The side wall of a vehicle's end housing is a 15.9 mm steel plate with a free upright rear edge. It needs a stiffener on its inside that also closes three openings from behind.

- The edge runs from 675 to 1,979 mm above the ground, and a roof plate lies on top.
- The openings are 78 mm wide and 160 mm high, with their middles 212 mm from the edge, at heights of 955, 1,228 and 1,501 mm.
- Against sideways knocks, the last 280 mm of the wall should become at least five times as stiff as the plain plate.
- Inside there is 100 mm of free depth behind the wall.
- Both hands of wall occur, in equal numbers.
- 240 a year, outdoors.

One bent angle can do both jobs. Its wide leg lies flat on the wall and its narrow leg turns inward along the free edge.

The openings end 251 mm from the edge. A 280 mm leg covers them and leaves 29 mm to weld on. The 70 mm leg gives the depth: together with the last 280 mm of wall, the section's second moment rises from about 93,000 to 860,000 mm⁴, roughly nine times. A flat backing strip would close the openings but add little of that.

I use 4.76 mm S235, laser-cut and bent once. It is 1,279 mm long, from 700 mm above the ground to the roof, so it stops 25 mm above the wall's lower edge. With no holes and square ends, it can be turned over to suit the other hand.

CAD program (build123d, mm):

```python
"""Edge angle. Stiffens the side plate's free edge and backs its three dimples.
The origin is at the free edge, on the plate's inner face and halfway up the angle, 1,339 mm above the ground; +x runs along the plate, -y inward and +z up."""

import math
from build123d import *

T5 = 4.76
T6 = 6.35
HOUSING_TOP = 1985
WALL_TOP = HOUSING_TOP - T6


def outline(points):
    """A face through (u, v) corners; (u, v, r) rounds that corner."""
    corners, spans = [Vector(*p[:2]) for p in points], []
    for k, (p, here) in enumerate(zip(points, corners)):
        back, on = (corners[k - 1] - here).normalized(), (corners[(k + 1) % len(points)] - here).normalized()
        if len(p) < 3:
            spans.append((here, None, here))
            continue
        half = math.acos(back.dot(on)) / 2
        reach = p[2] / math.tan(half)
        spans.append((here + back * reach, here + (back + on).normalized() * (p[2] / math.sin(half) - p[2]), here + on * reach))
    edges = []
    for (a, crown, b), (following, _, _) in zip(spans, spans[1:] + spans[:1]):
        if crown is not None:
            edges.append(Edge.make_three_point_arc(a, crown, b))
        if (following - b).length > 1e-6:
            edges.append(Edge.make_line(b, following))
    face = Face(Wire(edges))
    return face if face.normal_at().Z > 0 else -face


def faces_of(path, t, r):
    """Both faces of sheet bent along path with inner radius r; the metal lies to the left of the path."""
    ways = [(Vector(*b) - Vector(*a)).normalized() for a, b in zip(path, path[1:])]
    near, far = [], []
    for p, a, b in zip(path, ways[:1] + ways, ways + ways[-1:]):
        q = Vector(*p) + Vector(-a.Y - b.Y, a.X + b.X) * (t / (1 + a.dot(b)))
        turn = a.cross(b).Z
        near.append(p if abs(turn) < 1e-9 else (*p, r + t * (turn > 0)))
        far.append((q.X, q.Y) if abs(turn) < 1e-9 else (q.X, q.Y, r + t * (turn < 0)))
    return near, far


def folded(path, t, r):
    """The section of bent sheet."""
    near, far = faces_of(path, t, r)
    return outline(near + far[::-1])


with BuildPart() as p:
    extrude(folded([(280, 0), (0, 0), (0, -70)], T5, 8), (WALL_TOP - 700) / 2, both=True)

result = p.part
```
